At the hub of a spraying drone, each carbon arm tube, 40 mm in diameter, lies in two lower clamp halves, and this part closes such a clamp from above and carries the hub's upper plate. The lower half ends 0.5 mm below the tube's axis and has M3 threads 24 mm to either side of it; the plate's underside lies 27 mm above the axis, with 3.4 mm holes over those threads. When its rotor pulls at full thrust, the arm lifts against the outer clamp with 1.89 kN. Spray drift and dust reach the hub, and a year's build takes 2,400 pieces.

The crown over the tube decides this part. With 945 N at each screw, 24 mm out, and the tube's push spread over its 40 mm width, the middle sees 945 × (24 − 10) = 13.2 N m. The plate's height leaves 7 mm above the tube, and at 8 mm thickness the section modulus is 65 mm³: 202 MPa, against 276 MPa yield for 6061-T6. Tightening bends it too, so the screws' torque must be limited. A crown of 5 mm would see about 400 MPa and bend.

So I keep the full height and make it a plain block with a half bore, milled from 6061-T6 and anodised. It is 56 mm wide, which leaves 2.3 mm outside each 3.4 mm screw hole. Its lower faces stop 0.5 mm above the axis; with the lower half's 0.5 mm that gives a 1 mm gap, so the screws grip the tube before the halves meet. The holes run straight through, and long screws clamp plate, cap and tube together.

The part in CadQuery (millimetres):

```python
"""Root cap. The tube's axis is the z axis, and y is up."""

import cadquery as cq

TUBE_D = 40
CLEAR = {3: 3.4, 4: 4.5, 5: 5.5}
CLAMP_T = 8
CLAMP_W = 56
CLAMP_GAP = 1
CAP_H = 27
CLAMP_SCREW_Y = 24

cap = (
    cq.Workplane("XY", origin=(0, CLAMP_GAP / 2, 0))
    .box(CLAMP_W, CAP_H - CLAMP_GAP / 2, CLAMP_T, centered=(True, False, False))
    .edges("|Z and >Y")
    .fillet(1)
    .cut(cq.Workplane("XY").circle(TUBE_D / 2).extrude(CLAMP_T))
    .faces(">Y")
    .workplane(origin=(0, CAP_H, CLAMP_T / 2))
    .pushPoints([(s * CLAMP_SCREW_Y, 0) for s in (1, -1)])
    .hole(CLEAR[3])
)

result = cap
```
